Please design the piece that joins a levelling foot to the underside of our rack. The rack member is a 60 x 60 mm aluminium profile with a 10.2 mm slot along the middle of its underside; the slot takes M8 nuts 20 mm long. The profile's underside is 30 mm above the floor.

Take the foot's axis as datum. It lies on the slot's centre line and, at three of the five places, 15 mm from the profile's end, beyond which the piece may not stand out. The foot has an M10 stud with a 5 mm lock nut, and the top of its hexagon is 14 mm above the floor. One foot may carry 700 N. Floors get wet with cleaning liquid. Yearly need: 150.

The foot's axis falls on the slot, where the profile has no metal to take a thread. A plate across the slot supplies it. At 30 mm wide it bears on about 10 mm of profile at each side, so the 700 N goes straight up into the profile and the screws only hold the plate in place.

There are 16 mm between the hexagon and the profile. A 10 mm plate and the 5 mm lock nut use 15 of them, and 10 mm gives the M10 stud a thread as long as its diameter.

The plate ends 15 mm from the foot's axis, flush with the profile. Two 9 mm holes for M8 screws lie 30 and 52 mm from the axis; 22 mm between them leaves 2 mm between the nuts. It is sawn from 30 x 10 stainless 304 flat bar, which needs no coating on a wet floor, then drilled and tapped.

The part in build123d (millimetres):

```python
"""Foot plate."""

from functools import cache
from build123d import *

CLEAR = {3: 3.4, 4: 4.5, 5: 5.5, 6: 6.6, 8: 9, 10: 11}
FOOT_PLATE = (80, 30, 10)
FOOT_END = 15
FOOT_SCREWS = (30, 52)


def holes(places, d, depth=None):
    with Locations(*places):
        Hole(d / 2, depth)


def block(w, h, z0, z1, x=0, y=0, r=0, mode=Mode.ADD):
    with BuildSketch(Plane.XY.offset(z0)) as outline:
        with Locations((x, y)):
            RectangleRounded(w, h, r) if r else Rectangle(w, h)
    extrude(outline.sketch, z1 - z0, mode=mode)


def foot_plate(screws):
    _, width, t = FOOT_PLATE
    length = FOOT_PLATE[0] + screws[0] - FOOT_SCREWS[0]
    with BuildPart() as p:
        block(length, width, 0, t, x=length / 2 - FOOT_END)
        holes([Pos()], 10)
        holes([Pos(x, 0) for x in screws], CLEAR[8])
    return p.part


@cache
def make_foot_plate():
    return foot_plate(FOOT_SCREWS)


result = make_foot_plate()
```
